An air cylinder opens and shuts a valve needle, 4 mm each way. The two are never quite in line, and the needle must be guided by the valve alone. Join them. Heights are from the top of the gland below, with the valve shut.
- Needle: a head 5 mm across from 3.5 to 6.0, on a 2.6 mm neck that starts at 0.5.
- Cylinder rod: 8 mm, its end face at 24.5, with an M4 thread 10 mm deep.
- Force: 167 N pushing, 90 N pulling.
- The joint goes in from above, on the cylinder, through a 17 mm hole.
- The needle must come off without tools once the cylinder is out.
- Resin may drip on it and is wiped off with alcohol.
- Two to a valve, 300 a year.

The needle has to hang loose sideways but follow closely up and down. A T-slot does both, and lets the needle slide out by hand.

The slot is 3.5 mm wide for the 2.6 mm neck, so the needle floats at least 0.45 mm each way. The head's pocket is 2.6 mm high for 2.5 mm, which leaves 0.1 mm of lost motion. In pulling, the head rests on at least 3.7 mm² of lip: 90 / 3.7 = 24 MPa at most. The lips are 2.4 mm thick.

The body starts 1 mm above the gland and runs up to the rod's end, where an M4 stud, 8 mm long, screws in. At the stud's 3 mm relief, the 90 N pull gives 13 MPa; the push passes through the shoulder round it. The lower 12 mm are a 14 mm hexagon with its corners turned to 16 mm, so the piece passes the 17 mm hole. Four notches in the top ring take a hook spanner.

It is turned from stainless 303 bar; hexagon, slot and notches are milled after.

CAD program (FreeCAD, mm):

```python
"""Coupling. The needle hangs by its head in a T-slot that opens to the back, and is guided by the valve alone.

z is counted from the valve's underside: the top of the gland lies at z = 52.5."""

import math
import FreeCAD as App
import Part
from FreeCAD import Vector

COUPLING_BOTTOM, COUPLING_TOP, SPANNER = 53.5, 77, 14
T_SLOT = (3.5, 6)
T_SLOT_Z = (55.9, 58.5)
UP = Vector(0, 0, 1)
DOWN = Vector(0, 0, -1)


def polygon(flats, count, z):
    radius = flats / 2 / math.cos(math.pi / count)
    points = [Vector(radius * math.cos(2 * math.pi * k / count), radius * math.sin(2 * math.pi * k / count), z) for k in range(count)]
    return Part.Face(Part.makePolygon(points + points[:1]))


def section(outer):
    """Half section of a round piece: its outside as (diameter, z), with z rising."""
    points = [Vector(d / 2, 0, z) for d, z in [(0, outer[0][1]), *outer, (0, outer[-1][1])]]
    return Part.Face(Part.makePolygon(points + points[:1]))


HEX_BAR = 16  # the hexagons' corners are turned off

STUD_L, RELIEF = 8, 1.5


def stud(z):
    """An M4 stud with its relief, standing on z."""
    return [(3, z), (3, z + RELIEF), (4, z + RELIEF), (4, z + STUD_L - 0.5), (3, z + STUD_L)]


COUPLING_HEX = (COUPLING_BOTTOM, COUPLING_BOTTOM + 12)
COUPLING = [(SPANNER - 1, COUPLING_HEX[0]), (HEX_BAR, COUPLING_HEX[0] + 0.9), (HEX_BAR, COUPLING_HEX[1] - 0.9), (13.6, COUPLING_HEX[1]), (13.6, COUPLING_HEX[1] + 2.5), (12.4, COUPLING_HEX[1] + 2.5), (12.4, COUPLING_TOP - 3),
            (13.6, COUPLING_TOP - 3), (13.6, COUPLING_TOP), *stud(COUPLING_TOP)]
NOTCH_W, NOTCH_R, NOTCH_DEEP = 1.5, 6.8, 2  # four in the top ring, for a hook spanner

coupling = section(COUPLING).revolve(Vector(0, 0, 0), UP, 360)
hexagon = polygon(SPANNER, 6, COUPLING_BOTTOM).extrude(UP * (COUPLING[-1][1] - COUPLING_BOTTOM))
coupling = coupling.common(hexagon).removeSplitter()

notch = Part.makeCylinder(NOTCH_W / 2, NOTCH_DEEP, Vector(NOTCH_R, 0, COUPLING_TOP), DOWN)
for k in range(4):
    coupling = coupling.cut(notch.rotated(Vector(0, 0, 0), UP, 90 * k))

needle_way = Part.makeBox(T_SLOT[0], HEX_BAR + T_SLOT[0] / 2, T_SLOT_Z[1] - COUPLING_BOTTOM,
                          Vector(-T_SLOT[0] / 2, -T_SLOT[0] / 2, COUPLING_BOTTOM))
needle_way = needle_way.makeFillet(1.7, [e for e in needle_way.Edges if e.BoundBox.ZLength > 1 and e.CenterOfMass.y < 0])
coupling = coupling.cut(needle_way)

slot_height = T_SLOT_Z[1] - T_SLOT_Z[0]
head_slot = Part.makeBox(T_SLOT[1], HEX_BAR, slot_height, Vector(-T_SLOT[1] / 2, 0, T_SLOT_Z[0]))
head_slot = head_slot.fuse(Part.makeCylinder(T_SLOT[1] / 2, slot_height, Vector(0, 0, T_SLOT_Z[0]))).removeSplitter()
coupling = coupling.cut(head_slot)

result = coupling.removeSplitter()
Part.show(result)
```
